- The last ring on a pump's stack of seven stator discs and their spacers. It passes the casing's clamping force to the stack and surrounds the first rotor row.
- Heights are from the upper face of the top disc, on whose rim it stands. The disc is 1.2 mm thick and 225.8 across, in two loose halves.
- Under the disc, the next spacer ends in a spigot 225.9 across and 2.5 high.
- Casing: bore 233, with a shoulder facing down at +27.3. An O-ring of 223 bore and 4 mm cord goes between shoulder and spacer.
- Rotor tips: 218 across from +9.3 upward, 33,000 rpm.
- Chlorine-bearing gas in high vacuum. The ring is lifted off by hand for washing.
- One a pump, 300 a year.

Fourteen discs and spacers lie on top of each other, so the height of the stack varies. If this ring met the casing metal to metal, the stack would be either loose or holding the casing off its seat. I leave 0.7 mm and let the O-ring press.

The ring's top has a spigot 223 across and 2.5 high, which the O-ring fits round. From the step to the casing's shoulder there are 3.2 mm, so the 4 mm cord is squeezed by 20%.

At the bottom a collar of 226 bore reaches down 3.2 mm. It holds the two half discs together and goes 2 mm over the spigot below, with 0.05 mm of play on the radius. That centres the ring, and its 220 bore clears the rotor tips by 1 mm. Outside, at 232, it slips into the casing with 0.5 mm all round.

It is turned from 6061 tube and nickel-plated against the chlorine.

The part in build123d (millimetres):

```python
"""Top spacer."""

from collections import namedtuple
from build123d import *

EDGE = 0.5
Z_INLET = 380
INLET_T = 16
THROAT_R = 110
SPIGOT = 3
Z_ROTOR_TOP = 363
ROW_GAP = 1.5
Row = namedtuple("Row", "root height angle thick count")
ROWS = [Row(32, 20, 40, 1.2, 14),
        Row(50, 12, 36, 1.2, 20), Row(59, 8, 30, 1, 24), Row(64, 8, 28, 1, 28), Row(75, 5, 22, 1, 36), *[Row(80, 5, 20, 1, 42)] * 3]
UPPER, MIDDLE, LOWER = Row(50, 9, 35, 1.2, 38), Row(64, 6, 27, 1, 44), Row(80, 4, 20, 0.8, 50)
DISCS = [UPPER] * 2 + [MIDDLE] * 2 + [LOWER] * 3
RIM_R = 113
SPACER_R = 116
NEST = 2.5
Z_ROWS = [Z_ROTOR_TOP - sum(r.height for r in ROWS[:k + 1] + DISCS[:k]) - 2 * k * ROW_GAP for k in range(len(ROWS))]


def spacer_section(room, disc, spigot=RIM_R - 0.05):
    """A spacer lies on the rim of a disc; its collar reaches down over the rim to the spigot below."""
    foot, height = -disc.thick - NEST + 0.5, room + disc.height - disc.thick
    return [(THROAT_R, 0), (RIM_R, 0), (RIM_R, foot), (SPACER_R, foot), (SPACER_R, height - NEST), (spigot, height - NEST),
            (spigot, height), (THROAT_R, height)]


STACK_SEAL, STACK_GAP = (223, 4), 0.7  # the casing clamps the spacers through an O-ring, squeezed 20%
Z_SHOULDER = Z_INLET - INLET_T - SPIGOT
TOP_SPACER = spacer_section(Z_SHOULDER - STACK_GAP - Z_ROWS[0] + ROW_GAP, UPPER, STACK_SEAL[0] / 2)


def half_section(points, edge=EDGE):
    """A turned section, counter-clockwise in (r, z), with its square outer corners broken."""
    corners = [b for a, b, c in zip(points[-1:] + points, points, points[1:] + points[:1])
               if b[0] > 0 and (Vector(b) - Vector(a)).normalized().cross((Vector(c) - Vector(b)).normalized()).Z > 0.999]
    with BuildSketch(mode=Mode.PRIVATE) as sketch:
        Polygon(*points, align=None)
        if edge:
            chamfer([v for v in sketch.vertices() if any((Vector(v) - Vector(c)).length < 1e-4 for c in corners)], edge)
    return sketch.face()


def turned(points, edge=EDGE, mode=Mode.ADD):
    revolve(Plane.XZ * half_section(points, edge), Axis.Z, mode=mode)


section = TOP_SPACER
edge = 0.4

with BuildPart() as part:
    turned(section, edge)

result = part.part
```
